- Holds a shock absorber that ends the stroke of a 54 kg slide.
- Datum: deck surface z = 0; y = 0 is where the slide's yoke comes to rest; x = 0 is the absorber's axis.
- Absorber: M20 x 1.5 body, 88 long, axis at z = 40, front end at y = 0, body toward -y. Its position must be adjustable and lockable with a thin nut, 30 across flats.
- Yoke: occupies y > 0 from z = 30 upward.
- Deck: M6 threads at x = ±11, y = 5.
- Load: 30 J over 15 mm of stroke, toward -y, every 6 s.
- Two per machine, 24 a year.

30 J over 15 mm is a mean push of 2,000 N, 40 mm above the deck. The absorber's peak is reckoned at 1.5 times the mean, 3,000 N. An angle of S235, milled and nickel plated, takes it: 40 wide, 60 high, foot 50 long, 10 mm thick throughout, with a radius of 5 in its inner corner.

The foot points toward the yoke and runs beneath it. The push then presses the heel down, and the screws hold at 35 mm from it: 3,000 × 40 / 35 / 2 = 1.7 kN each. Foot and M6 heads reach z = 16, well under the yoke at 30.

The upright bends most at the top of the foot: 3,000 N × 30 mm / (40 × 10² / 6) = 135 MPa, against a yield of 235. But this comes every 6 s, and a sharp inner corner about doubles it: the stress there then swings by ±135 MPa, and milled S235 lasts only to about ±125. So that corner has a radius of 5, which brings the swing down to about ±100.

The absorber screws straight into an M20 x 1.5 thread in the upright. Turning it sets the end of the stroke, and the nut locks it behind.

The model, in FreeCAD:

```python
"""Stop bracket. Its back lies on y = 0 here, and the yoke comes to rest at y = 30, which is the brief's y = 0."""

import FreeCAD as App
import Part
from FreeCAD import Vector

Y = Vector(0, 1, 0)
Z = Vector(0, 0, 1)


def span(half, middle=0):
    return middle - half, middle + half


def grid(x, y, z):
    """Every point that the given values, or lists of values, make."""
    xs, ys, zs = (v if isinstance(v, (list, tuple)) else [v] for v in (x, y, z))
    return [(a, b, c) for a in xs for b in ys for c in zs]


CLEAR = {3: 3.4, 4: 4.5, 5: 5.5, 6: 6.6, 8: 9, 10: 11, 12: 13.5}
FRAME_Z = 128
FRAME_H = 800
SKIN = 2
FRAME_TOP = FRAME_Z + FRAME_H
DECK_T = 19.5
SHIM_T = 0.5
DECK_Z = FRAME_TOP + SKIN + SHIM_T + DECK_T
SIZE20 = dict(w=20, h=17.5, waist=14.6, pitch=60, m=5, hole=6, bore=9.5, sink=8.5, top=30, gap=4.6, wide=44, long=77.5, along=36, across=32, deep=6)
BAR_T = 20
BAR_Z = DECK_Z + SIZE20["top"]
ANGLE_T = 10
STOP_FEET = grid(span(11), 35, 0)
STOP_CORNER_R = 5  # the push pulls the inner corner open every 6 s, and a sharp one would crack
ABSORBER = (20, 1.5)


def drilled(shape, points, way, d, depth):
    return shape.cut([Part.makeCylinder(d / 2, depth, Vector(*p), way) for p in points])


def angle_bar(width, height, foot):
    """An angle standing on z = 0, its back on y = 0, its foot toward +y."""
    outline = [(0, 0), (foot, 0), (foot, ANGLE_T), (ANGLE_T, ANGLE_T), (ANGLE_T, height), (0, height), (0, 0)]
    wire = Part.makePolygon([Vector(-width / 2, y, z) for y, z in outline])
    return Part.Face(wire).extrude(Vector(width, 0, 0))


bracket = angle_bar(40, 60, 50)
inner_corner = [e for e in bracket.Edges if e.CenterOfMass.isEqual(Vector(0, ANGLE_T, ANGLE_T), 1e-4)]
bracket = bracket.makeFillet(STOP_CORNER_R, inner_corner)
bracket = drilled(bracket, [(0, 0, BAR_Z + BAR_T / 2 - DECK_Z)], Y, ABSORBER[0], ANGLE_T)
bracket = drilled(bracket, STOP_FEET, Z, CLEAR[6], ANGLE_T)

result = bracket
Part.show(result)
```
